Bare aluminium conductors of 8 to 30 mm slide up past a metal guide plate as an 18 kg robot is lowered on to them, and the plate's edge must never touch the strands. Design the replaceable strip that takes the rubbing. From the line's final axis, the plate's edge stands 30 mm out from height +18 down to -140, then slopes out to 74 mm at -174. The plate has three M3 threads, 36 mm out at heights +4, -60 and -125. At least 50 mm must stay open between the strips of the two sides, and beside the plate's face a spiked clamp roller leaves 11 mm as it swings past on one side of the robot, and a battery 10 mm on the other. The robot's whole weight, 180 N, may lean on one strip, at down to -30 °C. Yearly need: 240.

Acetal slides well, takes up little water and is much softer than aluminium strands. A flat strip screwed to the plate's face is enough, so I cut it by laser from 3 mm sheet. A worn one is changed with four screws.

The straight edge stands 27 mm from the axis, 3 mm proud of the metal, and leaves 54 mm between the two sides. Along the sloping mouth it stands about 2.6 mm proud, so the line meets plastic there too. The bend between the two edges is rounded to 10 mm to let the conductor pass without catching.

The strip is 15 mm wide along slot and mouth, which puts the screws 9 mm back from the rubbing edge. With button heads, strip and screws take less than 5 of the 10 mm beside the plate. The tail runs on at the mouth's slope to 76 mm out, 2 mm past the plate's tip. A strip that ends at 62 to 68 mm leaves about 13 mm of the sloping metal edge bare, and a line that arrives that far off can touch it.

A fourth screw, 64 mm out at -158, holds the tail. Without it even the shorter tail hangs free below the screw at -125: 180 N at its end bends it back by 4 mm or more, which is more than it stands proud, and lets the line on to the metal. With it, 180 N acts at most some 20 mm past a screw and bends the tail by about 0.8 mm. The play in the holes adds 0.4, which makes 1.2 of the 2.6 mm. The plate has only three threads, so I ask its designer for a fourth M3 thread at that place; the strip depends on it.

CAD program (FreeCAD, mm):

```python
"""Slot liner, drawn lying flat: x is the distance out from the line's axis, y the height over it, and z = 0 the face that lies on the plate."""

import FreeCAD as App
import Part
from FreeCAD import Vector

CLEAR = {3: 3.4, 4: 4.5, 5: 5.5}
FUNNEL_H = -147
LINER_T, LINER_X, LINER_SCREWS = 3, 27, [(36, 4), (36, -60), (36, -125), (64, -158)]  # the last one holds the tail, and needs a fourth thread in the plate
DECK_H = 18


def outline(thickness, *corners):
    """A polygon, extruded; a third number rounds that corner."""
    points = [Vector(c[0], c[1], 0) for c in corners]
    shape = Part.Face(Part.makePolygon(points + points[:1])).extrude(Vector(0, 0, thickness))
    for x, y, radius in (c for c in corners if len(c) == 3):
        middle = Vector(x, y, thickness / 2)
        shape = shape.makeFillet(radius, [e for e in shape.Edges if e.CenterOfMass.distanceToPoint(middle) < 0.001])
    return shape


def rounds(centres, d, depth):
    """Round holes, as cylinders to cut away."""
    return [Part.makeCylinder(d / 2, depth + 2, Vector(x, y, -1)) for x, y in centres]


# The tail covers the plate's tip, which is 74 out at -174
liner = outline(LINER_T, (LINER_X, DECK_H - 4, 2), (LINER_X, FUNNEL_H + 6, 10), (76, -179, 2), (76, -160, 2), (42, FUNNEL_H + 13.5, 6), (42, DECK_H - 4, 2))
liner = liner.cut(rounds(LINER_SCREWS, CLEAR[3], LINER_T))

result = liner
Part.show(result)
```
